A welding table is turned by this gear, which sits on its spindle below the bearings. Heights are from the lower end of the hub.

- Pinion: 17 teeth, module 2.5, 20°, at 151.25 mm centres, its teeth from 13 to 57 mm.
- Spindle seat 64.96 mm with an 18 × 11 × 56 key. A 70 mm shoulder reaches 2 mm down into the hub's upper end.
- The hub is clamped between a bearing's inner ring with its thin metal seal, at 70 mm, and a tab washer of 86 mm diameter at 0. The clamping force passes through it and sets the bearings' preload.
- Above the gear, eight M10 socket-head bolts hold the table, on a 180 mm circle, the first 22.5° from the key. They must be undone from below with the gear in place.
- Torque 590 N·m, both directions, below 2 rpm.
- Forty a year.

Centres and pinion fix 104 teeth, a 265 mm wheel. At 130 mm pitch radius the tooth force is 590 / 0.13 = 4.5 kN, and on 40 mm of width it bends the teeth to about 103 MPa. C45 carries that; induction hardening is there for wear against the pinion.

The wheel is turned from solid, hobbed on its own bore and broached for the key, then the bore is ground. The 92 mm hub is 70 mm long with the teeth in its middle, from 15 to 55, so the pinion overlaps them by 2 mm at each side.

A recess 71 mm wide and 4 deep swallows the spindle's shoulder, so the hub bears on the bearing and its seal, not on the shoulder, and the preload gets through. Eight 20 mm holes go through the web, one under each table bolt. A long key passes up through them, and the table comes off without disturbing gear or bearings.

The part in CadQuery (millimetres):

```python
"""Turn wheel."""

import math
import cadquery as cq


def sin(angle):
    return math.sin(math.radians(angle))


def cos(angle):
    return math.cos(math.radians(angle))


def tan(angle):
    return math.tan(math.radians(angle))


def polar(radius, angle):
    return (radius * cos(angle), radius * sin(angle))


def bolt_circle(diameter, count, start=0, centre=(0, 0)):
    return [(centre[0] + diameter / 2 * cos(start + 360 * k / count), centre[1] + diameter / 2 * sin(start + 360 * k / count)) for k in range(count)]


CHAMFER = 1  # lead-in of seats and shaft ends


class FLANGE:
    circle = 180
    screws = 8


FLANGE_HOLES = bolt_circle(FLANGE.circle, FLANGE.screws, 22.5)


class WHEEL:
    bore = 65
    hub = 92
    length = 70
    teeth = 15
    w = 40
    recess = 71
    recess_l = 4
    holes = 20


class WHEEL_KEY:  # DIN 6885 A
    w = 18
    hub = 4.4


TURN_M = 2.5
WHEEL_TEETH = 104
TURN_BACKLASH = 0.1


def broken(profile):
    """Radius and z of a turned outline whose corners are (diameter, z) or (diameter, z, chamfer)."""
    points = [cq.Vector(d / 2, z) for d, z, *_ in profile]
    out = []
    for k, (here, corner) in enumerate(zip(points, profile)):
        beside = (points[k - 1], points[(k + 1) % len(points)])
        out += [here + (other - here).normalized() * corner[2] for other in beside] if len(corner) > 2 else [here]
    return [(p.x, p.y) for p in out]


def turned(profile):
    return cq.Workplane("XZ").polyline(broken(profile)).close().revolve(360, (0, 0), (0, 1))


def tooth_gaps(module, teeth, backlash, length, shift=0):
    """The gaps of a 20 degree involute gear that has a tooth on +x, with the root that the hob's corner leaves."""
    pitch, space, corner = module * teeth / 2, (math.pi / 2 - 2 * shift * tan(20)) * module + backlash, 0.2 * module
    base, root, tip, deep = pitch * cos(20), pitch - (1.25 - shift) * module, pitch + (1.1 + shift) * module, (1.25 - shift) * module - corner
    land = space / 2 - deep * tan(20) - corner / cos(20)

    def involute(r):
        a = math.acos(min(1, base / r))
        return math.degrees(math.tan(a) - a)

    def rolled(a):
        x, y = pitch - deep - corner * cos(a), deep * tan(a) + corner * sin(a)
        turn = math.degrees((land - deep * tan(a)) / pitch)
        return (x * cos(turn) - y * sin(turn), x * sin(turn) + y * cos(turn))

    foot = [rolled(a) for a in (0, 25, 45, 58, 66, 70)]
    start = math.hypot(*foot[-1])
    radii = [start + (tip - start) * (k / 4) ** 1.5 for k in range(1, 5)]
    flank = [foot[-1], *[polar(r, math.degrees(space / 2 / pitch) + involute(r) - involute(pitch)) for r in radii]]
    far_foot = [(x, -y) for x, y in reversed(foot)]
    far_flank = [(x, -y) for x, y in reversed(flank)]
    gap = (
        cq.Workplane("XY")
        .moveTo(*foot[0])
        .spline(foot[1:], includeCurrent=True)
        .spline(flank[1:], includeCurrent=True)
        .lineTo(tip + module, 0)
        .lineTo(*far_flank[0])
        .spline(far_flank[1:], includeCurrent=True)
        .spline(far_foot[1:], includeCurrent=True)
        .threePointArc((root, 0), foot[0])
        .close()
        .extrude(length)
        .val()
    )
    return cq.Workplane("XY").polarArray(0, 180 / teeth, 360, teeth).eachpoint(lambda loc: gap.moved(loc))


WHEEL_D = TURN_M * (WHEEL_TEETH + 2)
WHEEL_PROFILE = [(WHEEL.bore, 0, CHAMFER), (WHEEL.hub, 0, CHAMFER), (WHEEL.hub, WHEEL.teeth), (WHEEL_D, WHEEL.teeth, CHAMFER),
                 (WHEEL_D, WHEEL.teeth + WHEEL.w, CHAMFER), (WHEEL.hub, WHEEL.teeth + WHEEL.w), (WHEEL.hub, WHEEL.length, CHAMFER),
                 (WHEEL.recess, WHEEL.length, 0.5), (WHEEL.recess, WHEEL.length - WHEEL.recess_l), (WHEEL.bore, WHEEL.length - WHEEL.recess_l, CHAMFER)]

keyway = cq.Workplane("XY").box(WHEEL.bore / 2 + WHEEL_KEY.hub, WHEEL_KEY.w, 1000, centered=(False, True, True))

# one under each hub bolt, for its key
holes = (
    cq.Workplane("XY", origin=(0, 0, WHEEL.teeth))
    .pushPoints(FLANGE_HOLES)
    .circle(WHEEL.holes / 2)
    .extrude(WHEEL.w)
)

result = (
    turned(WHEEL_PROFILE)
    .cut(tooth_gaps(TURN_M, WHEEL_TEETH, TURN_BACKLASH, WHEEL.length))
    .cut(keyway)
    .cut(holes)
)
```
